A valve solenoid runs on 24 V DC, may draw 1.5 A at most and needs at least 1,900 ampere-turns when cold; this part supplies them, and may be live for a whole shift at 50 °C. It fills a nylon bobbin with a 34 mm barrel and 55.8 mm flanges, whose inner faces are at z 3 and z 54.4 at the barrel (each leans out 0.2 mm by the rim, and the corners at the barrel have a 0.7 mm radius), inside a steel shell of 56.4 mm bore, with resin moulded round it afterwards. Its ends leave through 1.2 mm slits in the first flange, at x ±4.4 and from y 16.7 outward, and connect to two 1.5 mm pins at x ±1.8, y 23, which are bare below z -3.8; yearly need: 40,000.

At a fixed voltage the wire's thickness sets the ampere-turns, and the number of turns sets the current. The mean turn is π × (34 + 53.6) / 2 = 138 mm long. With 0.5 mm copper wire, 0.196 mm² in section, 24 V gives 24 × 0.196 / (0.0175 × 0.138) = 1,950 ampere-turns. Wire of 0.45 mm would give about 1,580, too few.

I then fill the room, since more turns mean less current and less heat. Eighteen layers of 94 make 1,692 turns and 20.8 ohms, so the coil draws 24 / 20.8 = 1.15 A, or 28 W cold. The outside is 53.6 mm, which leaves 1.4 mm for resin up to the shell.

The enamel has to suit both the room and the heat. Grade 1 makes the wire 0.544 mm thick at most, so 94 turns take 51.1 mm of the 51.4 mm between the flanges; grade 2, at up to 0.566 mm, could take 53.2 mm. After a whole shift at 50 °C I expect the copper at about 130 °C: its resistance is then 1.43 times the cold one, which leaves 19.4 W, and some 0.024 m² of casing at 12 W/m²K sheds that at about 67 K above the air, with roughly 15 K more inside. So I order the wire with solderable enamel of grade 1 and thermal class 180: class 130 would have nothing in hand, and this has about 50 K. Such enamel comes off in the hot solder, so the ends need no stripping.

An even number of layers brings the finish back to the flange where the wire started. Both ends pass through the slits, clear of the other turns, and are wrapped round the pins over 1.5 mm, then soldered.

CAD program (CadQuery, mm):

```python
"""Winding. The turns, with their start and finish led through the slits and wrapped round the pins."""

import cadquery as cq

LEAD_R = 23
BOBBIN_L = 56
FLANGE_D, FLANGE_T, THICK_FLANGE_T, FLANGE_TAPER, BARREL_D = 55.8, 1.6, 3, 0.2, 34
BARREL_R = 0.7
WINDING_L = BOBBIN_L - THICK_FLANGE_T - FLANGE_T
WINDING_D = 53.6
WIRE_D = 0.5  # bare copper; its enamel is solderable, grade 1, class 180
TOWER_H = 3
SLIT_X = 4.4
SLIT_Y = 16.7
WRAP_L = 1.5
COIL_PIN_D = 1.5
COIL_PIN_X = 1.8
COLLAR_T = 0.8


def turned(*steps):
    """A round solid about z, through its (diameter, z) corners."""
    return (
        cq.Workplane("XZ")
        .polyline([(d / 2, z) for d, z in steps])
        .close()
        .revolve(360, (0, 0), (0, 1))
    )


def winding_room(d):
    """What lies between the bobbin's flanges, out to a diameter."""
    flare = FLANGE_TAPER * (d - BARREL_D) / (FLANGE_D - BARREL_D)
    near, far = THICK_FLANGE_T, THICK_FLANGE_T + WINDING_L
    return (
        turned((BARREL_D, near), (d, near - flare), (d, far + flare), (BARREL_D, far))
        .edges(cq.selectors.RadiusNthSelector(0))
        .fillet(BARREL_R)
    )


slit, wrap = THICK_FLANGE_T / 2, -TOWER_H - COLLAR_T - WRAP_L / 2
winding = winding_room(WINDING_D)
for side, y in ((1, SLIT_Y + WIRE_D), (-1, WINDING_D / 2 - 2 * WIRE_D)):
    x = side * SLIT_X
    way = cq.Wire.makePolygon(
        [
            cq.Vector(x, y, THICK_FLANGE_T + WIRE_D),
            cq.Vector(x, y, slit),
            cq.Vector(x, LEAD_R, slit),
            cq.Vector(x, LEAD_R, wrap),
            cq.Vector(side * COIL_PIN_X, LEAD_R, wrap),
        ]
    ).fillet(WIRE_D)
    lead = (
        cq.Workplane("XY", origin=(x, y, THICK_FLANGE_T + WIRE_D))
        .circle(WIRE_D / 2)
        .sweep(way)
    )
    pin = cq.Workplane("XY", origin=(side * COIL_PIN_X, LEAD_R, wrap - WRAP_L / 2))
    winding = (
        winding.union(lead)
        .union(pin.circle(COIL_PIN_D / 2 + WIRE_D).extrude(WRAP_L))
        .cut(pin.circle(COIL_PIN_D / 2).extrude(WRAP_L))
    )

result = winding
```
